Hose jets and dust must stay out of a drone's speed controller, between a flat tray and the rim of an aluminium housing measuring 120 x 51 mm. The rim is 2 mm wide, with solid blocks 8.5 mm square in the corners, where M3 screws at ±56.2 and ±21.7 mm from the centre pass through round stand-offs 5 mm across that hold the two faces 1.3 mm apart. It has to seal from -30 to 50 °C, survive being opened for repair, and be made 1,500 times a year.

The gap is fixed by the stand-offs, so the seal needs to be soft and thicker than the gap. Closed-cell silicone sponge 2 mm thick is squeezed by 35% to 1.3 mm; it stays elastic in the cold and recovers when the tray comes off. A steel-rule die cuts it from sheet in one piece, with no joint to leak.

The outline follows the housing but steps in by 6.5 mm at each corner, so it runs inside the screws and water that follows a thread stays outside. That clears the stand-offs by 0.2 mm. The web is 3.4 mm wide: 2 mm lie under the rim, and the rest reaches inward, so the strip is easier to handle and still covers the rim where a side bows out by up to 1.4 mm between the corners. At the corners it has only the 0.2 mm: sponge caught under a stand-off would hold the faces too far apart. Where it is laid too far in, it bares as much of the rim as it is off: 0.5 mm leaves 1.5 mm to seal. So its outer edge is laid flush with the housing's along all four sides, and clear of the stand-offs, before the tray goes on.

The part in build123d (millimetres):

```python
"""Controller gasket. It runs inside the four screws."""

from build123d import *

SINK_L = 120
SINK_W = 51
SINK_WALL = 2
GASKET_T = 2
GASKET_WEB = 3.2
CORNER_BLOCK = 8.5


def both_sides(half):
    """An outline from its half at +y, which runs toward -x."""
    return [*half, *((x, -y) for x, y in reversed(half) if y)]


def both_ends(quarter):
    return both_sides([*quarter, *((-x, y) for x, y in reversed(quarter))])


def sink_room(inset=0):
    """The room in the heat sink, between the blocks in its corners."""
    x, y = SINK_L / 2 - SINK_WALL - inset, SINK_W / 2 - SINK_WALL - inset
    bx, by = SINK_L / 2 - CORNER_BLOCK - inset, SINK_W / 2 - CORNER_BLOCK - inset
    with BuildSketch() as room:
        Polygon(*both_ends(((x, by), (bx, by), (bx, y))), align=None)
        fillet([v for v in room.vertices() if abs(v.X) + abs(v.Y) > bx + by + 1], 3.2 - inset)
        fillet([v for v in room.vertices() if abs(abs(v.X) - bx) + abs(abs(v.Y) - by) < 0.01], 3 + inset)
    return room.sketch


with BuildPart() as gasket:
    with BuildSketch():
        add(sink_room(-SINK_WALL))
        add(sink_room(GASKET_WEB - SINK_WALL + 0.2), mode=Mode.SUBTRACT)
    extrude(amount=GASKET_T)

result = gasket.part
```
